This is the sliding half of a hand-set crane jib, moving 500 mm in steps of 100 inside a tube with a 42 x 62 mm bore, 1,270 mm long, whose front mouth is the datum. A 10 mm pin crosses 145 mm behind the mouth, an M8 stop screw enters from below at 760 mm, and two side screws steady the tail at 1,144 mm when closed; at the tip, closed, cheeks for the rope's last sheave are welded to an end face 168 mm ahead of the mouth, and a 58 x 14 mm sheave with a 16 mm bush and loose spacers turns on a pressed-in pin, 150 mm ahead and 17 mm above the jib's axis. The hook carries 490 N at 240 mm ahead of the mouth or 245 N at 740 mm, outdoors, and 200 are needed a year.

A 60 x 40 x 3 tube slides with 1 mm of play a side. Fully out, it sees 245 x 740 / 8,460 mm3 = 21 MPa at the mouth, so S355 leaves plenty for abuse. The 3 mm wall also leaves 34 mm inside for the bush and its spacers. At 1,548 mm long, 880 mm stays in the outer tube at full reach.

Six cross holes, 100 mm apart, give the steps. They are 13 mm, so the pin enters wherever the tube lies in its play, and they sit at mid-height, where bending is least. A slot of 508 x 11 mm underneath stops the tube on the screw at both ends.

The small sheave rises through a 17 mm slot, open at the front. Its pin holes are 7 mm in one wall and 8 in the other, so the pin, thin end first, slides through the wider one and presses into both together. They are reamed after welding, which would pull them out of line. At the tail, 2 mm chamfers lead the tube back between the side screws.

The model, in OpenSCAD:

```openscad
/*
Inner jib. The solid's x = 0 is its front end face, 168 ahead of the outer tube's mouth when closed; +x runs to the tail, and z = 0 is the jib's axis.
The places named _X and _Z below, but for STOP_SLOT_X, which is the solid's, are the machine's, closed: there the outer tube's mouth is x = -680 and the jib's axis z = 590.
*/

$fn = 96;
eps = 0.01;

SIDES = [-1, 1];
JIB_Z = 590;
INNER_X = -848;
INNER_L = 1548;
INNER_W = 40;
INNER_H = 60;
INNER_WALL = 3;
INNER_R = 6;
JIB_TRAVEL = 500;
PIN_STEP = 100;
TAIL_CHAMFER = 2;  // leads the inner tube back in between the side screws
PIN_X = -535;
INNER_PIN_HOLE = 13;  // takes the pin wherever the inner tube lies in its play
STOP_SCREW_X = 80;  // under the jib
STOP_SLOT_W = 11;
STOP_THREAD = 8;
STOP_SLOT_L = JIB_TRAVEL + STOP_THREAD;
EYE_X = -830;
FAIRLEAD_Z = 607;
FAIRLEAD_BUSH_BORE = 8;
FAIRLEAD_HOLES = [7, FAIRLEAD_BUSH_BORE];
FAIRLEAD_MOUTH = 9;
FAIRLEAD_SLOT_L = 54;  // in the tube's top, from its mouth
FAIRLEAD_SLOT_W = 17;

INNER_PIN_HOLES = [for (travel = [0 : PIN_STEP : JIB_TRAVEL]) PIN_X - INNER_X + travel];
STOP_SLOT_X = STOP_SCREW_X - INNER_X + JIB_TRAVEL / 2;

module rounded_rectangle(w, h, r) {
    offset(r = r) square([w - 2 * r, h - 2 * r], center = true);
}

// Hollow section: w along X, h along Y.
module box_section(w, h, wall, r) {
    difference() {
        rounded_rectangle(w, h, r);
        rounded_rectangle(w - 2 * wall, h - 2 * wall, r - wall);
    }
}

// Slot along X, l over its round ends.
module slot(l, w) {
    hull()
        for (s = SIDES)
            translate([s * (l - w) / 2, 0]) circle(d = w);
}

// Hole across the whole tube, along Y.
module cross_hole(d) {
    rotate([90, 0, 0]) cylinder(d = d, h = INNER_W + 2, center = true);
}

// Bush bore from the tube's middle to its +y side, with a 90 degree countersink.
module fairlead_bore() {
    bore_r = FAIRLEAD_HOLES[1] / 2;
    mouth_r = FAIRLEAD_MOUTH / 2;
    rotate([-90, 0, 0])
        rotate_extrude()
            polygon([
                [0, 0],
                [bore_r, 0],
                [bore_r, INNER_W / 2 - (mouth_r - bore_r)],
                [mouth_r + eps, INNER_W / 2 + eps],
                [0, INNER_W / 2 + eps]
            ]);
}

difference() {
    rotate([90, 0, 90])
        linear_extrude(INNER_L)
            box_section(INNER_W, INNER_H, INNER_WALL, INNER_R);

    for (x = INNER_PIN_HOLES)
        translate([x, 0, 0]) cross_hole(INNER_PIN_HOLE);

    translate([EYE_X - INNER_X, 0, FAIRLEAD_Z - JIB_Z]) {
        cross_hole(FAIRLEAD_HOLES[0]);
        fairlead_bore();
    }

    linear_extrude(INNER_H)
        slot(2 * FAIRLEAD_SLOT_L, FAIRLEAD_SLOT_W);

    translate([STOP_SLOT_X, 0, -INNER_H])
        linear_extrude(INNER_H)
            slot(STOP_SLOT_L, STOP_SLOT_W);

    for (s = SIDES)
        translate([INNER_L, s * INNER_W / 2, 0])
            cylinder(r = TAIL_CHAMFER, h = 2 * INNER_H, center = true, $fn = 4);
}
```
